Staff must see the robot arm's state from any side. LEDs inside the last joint's plastic cap give the light; this part brings it out as an even line round the seam.

It lies flat against the cap's rim, an oval 98.2 by 104.5 mm outside and 3.3 mm wide. A foam gasket is stuck to its other face and pushes back when the cap is screwed down. The cap's locating ribs pass through the middle, on an oval 91 mm wide. The cap's rim can be set to leave up to 3 mm between itself and the gasket.

It carries no load but the gasket's pressure. It is splashed and wiped daily. We build 500 arms a year, with one in each.

An even line of light from separate LEDs calls for a material that scatters, so the ring is opal acrylic. It is a flat oval, which a laser cuts straight from sheet with no tool to pay for at 500 a year.

The outline follows the cap's rim, 98.2 by 104.5 mm, and the ring is 3.3 mm wide like the rim. It is therefore supported over its full width, or within 0.4 mm of it, when the gasket presses on it, and along the sides no edge stands out to catch a cloth. At the ends of the long way the cap's wall leans 20° to the seam, while the ring is cut square. The ring is centred on that slant at half its thickness, so at each end a corner stands out from the wall's line by 1 mm x tan 20° = 0.36 mm: at one end the corner against the rim, at the other the corner on the gasket's side. Both must be bevelled by 0.4 mm with a scraper once the ring is bonded, before the gasket is stuck on. Inside it measures 91.6 mm across the narrow way, which clears the ribs.

At 2 mm thick it makes a visible line and stays within the height allowed. It has no holes, because it is bonded to the cap.

CAD program (build123d, mm):

```python
"""Light ring."""

import math
from build123d import *

class Large:
    """Joints 1 and 2."""
    name = motor_name = "Large"
    nose, belly, belly_z, seam_z = 116, 125, 100, 116
    mouth, port_x, port_z, band = 117, 63, 72, 15
    cap_h = 59
    posts = ((20, 26, 37), (-20, 36, 17))  # under the cap's screws: x, +-y, length
    wall, ledge = 6, 14
    spigot, rim, radial_m, radial_screw = 104, 88, 5, 12
    gear, gear_od, gear_flange, gear_pcd, gear_m, gear_body, gear_depth, gear_top = 25, 110, 9, 102, 4, 90, 27.5, 21
    out_d, out_pcd, out_m, out_screw, in_d, in_pcd, in_m, in_end, gear_shaft, gear_bore = 76, 57, 5, 16, 42, 35.5, 3, 33.5, 35, 29
    stator, stack, winding, stator_rim, stator_bore, rotor_bore, overhang = 85, 26, 5.5, 2.2, 63, 51, 2
    journal, bearing, bearing_w, ball, lip_bore, shaft_bore = 45, 58, 7, 3.5, 52, 42
    brake, brake_pcd, window, tube, tube_bore = 80, 72, 20, 22, 19
    tube_journal, tube_bearing_w, tube_ball, ring_bore = 30, 7, 3.5, 26
    hub, beam = 70, 4
    gear_grip, seat_pin, seat_pin_l, seat_pin_depth, out_pin = 11, 4, 20, 7, 6
    board, board_hole, board_flats, standoff, grip_x, boot_h = 90, 20, 18, 12, 47.5, 20
    # Power along the axis, the bus through the port, motor, brake, encoder, torque sensor, thermistor, signals along the axis, and the second encoder
    sockets = {"J1": (-6, 20), "J2": (26, 0), "J3": (-21, 0), "J4": (-8, 36), "J5": (0, -36), "J6": (-4, -18), "J7": (-20, 21), "J8": (6, 20), "J9": (3, 35)}
    motor_torque, motor_constant, motor_rpm, motor_grams = 1.4, 0.11, 5100, (510, 77, 212)  # the torque lasts in the shut joint; grams of the wound stack, the end turns and the rotor
    motor_amps, brake_torque, brake_watts = 11.4, 1.4, 8


class Medium(Large):
    """Joint 3: a large joint round a shorter motor. Only motor, motor housing, rotor shaft, cable tube and posts are its own."""
    motor_name = "Medium"
    posts = tuple((x, y, length + Large.stack // 2) for x, y, length in Large.posts)  # they end under the same cap
    stack = Large.stack // 2
    motor_torque, motor_constant, motor_rpm, motor_grams, motor_amps = 0.8, 0.09, 6000, (255, 77, 120), 8.6


class Small:
    """Joints 4 to 6."""
    name = motor_name = "Small"
    nose, belly, belly_z, seam_z = 87, 99, 85, 91
    mouth, port_x, port_z, band = 88, 50, 58, 13
    cap_h, crown, crown_shift, crown_r = 59, 68, 8, 13
    posts = ((13, 22, 25), (-18, 27, 15))  # under the cap's screws: x, +-y, length
    wall, ledge = 5, 12
    spigot, rim, radial_m, radial_screw = 76, 62, 4, 10
    gear, gear_od, gear_flange, gear_pcd, gear_m, gear_body, gear_depth, gear_top = 17, 80, 7, 74, 3, 64, 28.5, 20
    out_d, out_pcd, out_m, out_screw, in_d, in_pcd, in_m, in_end, gear_shaft, gear_bore = 54, 40, 3, 14, 32, 22, 2.5, 35.5, 24, 17.5
    stator, stack, winding, stator_rim, stator_bore, rotor_bore, overhang = 60, 14, 4.5, 1.8, 43, 33, 1
    journal, bearing, bearing_w, ball, lip_bore, shaft_bore = 30, 37, 4, 2, 32.5, 27
    brake, brake_pcd, window, tube, tube_bore = 58, 51, 14, 16, 14
    tube_journal, tube_bearing_w, tube_ball, ring_bore = 20, 4, 2, 18
    hub, beam = 49, 3
    gear_grip, seat_pin, seat_pin_l, seat_pin_depth, out_pin = 6, 3, 16, 4, 4
    board, board_hole, board_flats, standoff, grip_x, boot_h = 68, 16, 14.5, 9, 36, 18
    # As on the large board, and the keypad
    sockets = {"J1": (-6.5, 15.5), "J2": (16.5, 0), "J3": (-20, 0), "J4": (-9, 26), "J5": (0, -26), "J6": (-1, -13.5), "J7": (-16.5, 19), "J8": (4.5, 15.5), "J9": (1, 25.5), "J10": (21, -21)}
    motor_torque, motor_constant, motor_rpm, motor_grams = 0.4, 0.09, 6000, (148, 32, 62)
    motor_amps, brake_torque, brake_watts = 4.2, 0.4, 5


SLANT = 20  # of the caps' seams
GAP = 0.5
BAND_T = 1.5
GASKET_W = 3.3
LIGHT_RING_T = 2
RIB_REACH = 3
CLOCK_SLOT = 5
SEAL_GAP = 1.5
OUTPUT_Z, MOTOR_FLANGE, SLEEVE_WALL = 2, 5, 2
SPRING_W = 1
BEARING_LIP = 1.5
BRAKE_H = 14
BRAKE_GAP = 0.5
CARRIER_T = 4
HUB_COLLAR = 1.5
HUB_SEAT = 15
TUBE_SEAT = 8
for s in (Large, Medium, Small):  # sizes that follow, and the stations along a joint
    s.collar, s.collar_l = s.mouth - 2 * BAND_T, s.band + GAP - SEAL_GAP
    s.band_z, s.sensor_z = -GAP - s.band / 2, -s.band + GAP
    s.radial_z, s.clock_z = round(-s.band + 1.12 * s.radial_m + 0.9, 1), s.sensor_z + CLOCK_SLOT / 2
    s.seal_track, s.seal_seat = s.gear_od - 6, s.gear_od + 2
    s.nose_bore, s.sleeve = s.gear_od + 0.5, s.gear_body + 2 * SLEEVE_WALL
    s.gear_z = OUTPUT_Z + s.gear_top
    s.seat_z, s.input_z = s.gear_z + MOTOR_FLANGE, s.gear_z + s.in_end
    s.stack_z = s.input_z + 1.5 + s.overhang
    s.bearing_z = s.stack_z + s.stack + s.winding + 1.5
    s.brake_z = s.bearing_z + s.bearing_w + SPRING_W + BEARING_LIP
    s.carrier_z, s.carrier_pcd = s.brake_z + BRAKE_H + BRAKE_GAP, (s.sleeve + s.brake) / 2
    s.encoder_z = s.carrier_z + CARRIER_T
    s.board_z = s.encoder_z + s.standoff
    s.hub_z = s.brake_z - HUB_COLLAR
    s.tube_l = TUBE_SEAT + s.hub_z + HUB_SEAT
    s.out_head_z = OUTPUT_Z + 1.4 * s.out_m - s.out_screw
    s.gauge_z = (s.sensor_z + OUTPUT_Z - 1) / 2  # the beams' neutral plane
    s.cap_pilot = s.belly - 2 * s.wall + 2
    s.cap_pilot_z = round(s.seam_z - s.cap_pilot / 2 * math.tan(math.radians(SLANT)) - RIB_REACH - 2)
    s.lead_r = (s.stator + s.stator_bore) / 4
    s.columns = [(x, side * y, length) for x, y, length in s.posts for side in (1, -1)]


def cos(degrees):
    return math.cos(math.radians(degrees))


def barrel_r(s, z):
    return s.belly / 2 - (s.belly - s.nose) / 2 * (1 - z / s.belly_z) ** 2


def rim_r(s):
    return round(barrel_r(s, s.seam_z) - 0.4, 1)


s = Small
thickness = LIGHT_RING_T

with BuildPart() as ring:
    with BuildSketch():
        Ellipse(rim_r(s) / cos(SLANT), rim_r(s))
        Ellipse((rim_r(s) - GASKET_W) / cos(SLANT), rim_r(s) - GASKET_W, mode=Mode.SUBTRACT)
    extrude(amount=thickness)

result = ring.part
```
